We need the lid of the control box on a remote-controlled mower. It keeps rain out and carries the operator's panel. 400 a year.

Datum: the box's front wall outside, its middle, its underside. The box is 170 mm deep and 507 wide. Its top edge falls rearward at 11.5 degrees, from 183 mm high at the front.

Threads in the box: M5 in the rear wall, 143 mm either side of the middle and 137 high; M6 in each end, 10 mm behind the front and 169 high. A 1.6 mm washer goes between lid and box at each end.

Panel: emergency stop, main switch and selector, all with 22 mm barrels and 45 mm deep behind the panel; a voltmeter (opening 30 × 58); a rocker (28.5 × 22, 17 deep). Batteries and cables fill the box from 7 to 203 mm left of the middle, up to about 150 mm high. The panel gets slapped by gloved hands, and the lid must come off for service.

The lid has to shed water, stay stiff under a slap on the stop button and lift off. I laser cut it from 1.5 mm DC01 and fold all four sides down. At 400 a year that needs no tool of its own, and the 20 mm skirts both stiffen the panel and lap the box walls against rain.

The side skirts stand 1.6 mm off the box to take the washers, the front one 0.5 mm. The corners stay open, so that each skirt folds freely. Holes of 5.5 mm at the rear and 6.6 mm at the sides meet the box's threads.

The three deep switches go in 22.3 mm holes at 61 and 137 mm right of the middle, because behind the left half they would meet the batteries' cables. The voltmeter is on the right as well. Only the shallow rocker sits on the left, 33 mm from the middle. The top follows the box's slope, so water runs off to the rear.

The part in build123d (millimetres):

```python
"""Box lid. x points to the rear, z up, and -y to the left; the box's front wall stands at x = 283 and its underside at z = 327."""

import math
from build123d import *

SIDES = (-1, 1)  # left, right
SHEET_T = 1.5
CLEAR = {4: 4.5, 5: 5.5, 6: 6.6, 8: 9, 10: 11, 12: 13}  # clearance holes
BOX_FRONT = 283
BOX_REAR = 453
BOX_Y = 253.5
LID_Z, LID_SLOPE, LID_SKIRT, LID_BOLT_Y, LID_BOLT_Z = 510, 11.5, 20, 143, 464  # LID_Z: its underside over the front wall
CORNER_BOLT_X, CORNER_BOLT_Z = 293, 496  # through the lid's side skirts
STOP_AT, KEY_AT, SELECTOR_AT, METER_AT, ROCKER_AT = (127, 61), (123, 137), (72, 137), (72, 61), (72, -33)  # down the lid, across
PANEL_HOLE, METER_CUT, ROCKER_CUT = 22.3, (30, 58), (28.5, 22)


def cos(degrees):
    return math.cos(math.radians(degrees))


def tan(degrees):
    return math.tan(math.radians(degrees))


def lid_z(x):
    return LID_Z - (x - BOX_FRONT) * tan(LID_SLOPE)


def bent(thickness, *points, inside=None):
    """The section of a strip whose middle runs through the points; inside: its bends' radius, if not its thickness."""
    with BuildSketch() as sketch:
        with BuildLine():
            FilletPolyline(*points, radius=(inside or thickness) + thickness / 2)
        trace(line_width=thickness)
    return sketch.sketch


LID_GAP = 1.6  # a washer lies between each side skirt and the box
LID = Location((BOX_FRONT, 0, LID_Z), (0, LID_SLOPE, 0)) * Pos(0, 0, SHEET_T)  # on its outer face, x down the slope

t, half = SHEET_T / 2, BOX_Y + LID_GAP
front, rear = BOX_FRONT - 0.5 - t, BOX_REAR + t
top = lambda x: lid_z(x) + t / cos(LID_SLOPE)
with BuildPart() as lid:
    with BuildSketch(Plane.XZ):
        add(bent(SHEET_T, (front, top(front) - LID_SKIRT), (front, top(front)), (rear, top(rear)), (rear, top(rear) - LID_SKIRT)))
    extrude(amount=half - 2 * SHEET_T, both=True)
    with BuildSketch(Plane(LID * Location(Plane.YZ.offset(4)))):
        add(bent(SHEET_T, (-half - t, -LID_SKIRT), (-half - t, -t), (half + t, -t), (half + t, -LID_SKIRT)))
    extrude(amount=(BOX_REAR - BOX_FRONT) / cos(LID_SLOPE) - 7)
    with BuildSketch(Plane(LID)):
        with Locations(STOP_AT, KEY_AT, SELECTOR_AT):
            Circle(PANEL_HOLE / 2)
        with Locations(METER_AT):
            Rectangle(*METER_CUT)
        with Locations(ROCKER_AT):
            Rectangle(*ROCKER_CUT)
    extrude(amount=-SHEET_T, mode=Mode.SUBTRACT)
    with BuildSketch(Plane.YZ.offset(BOX_REAR)):
        with Locations(*[(s * LID_BOLT_Y, LID_BOLT_Z) for s in SIDES]):
            Circle(CLEAR[5] / 2)
    extrude(amount=SHEET_T, mode=Mode.SUBTRACT)
    with BuildSketch(Plane.XZ):
        with Locations((CORNER_BOLT_X, CORNER_BOLT_Z)):
            Circle(CLEAR[6] / 2)
    extrude(amount=half + SHEET_T, both=True, mode=Mode.SUBTRACT)

result = lid.part
```
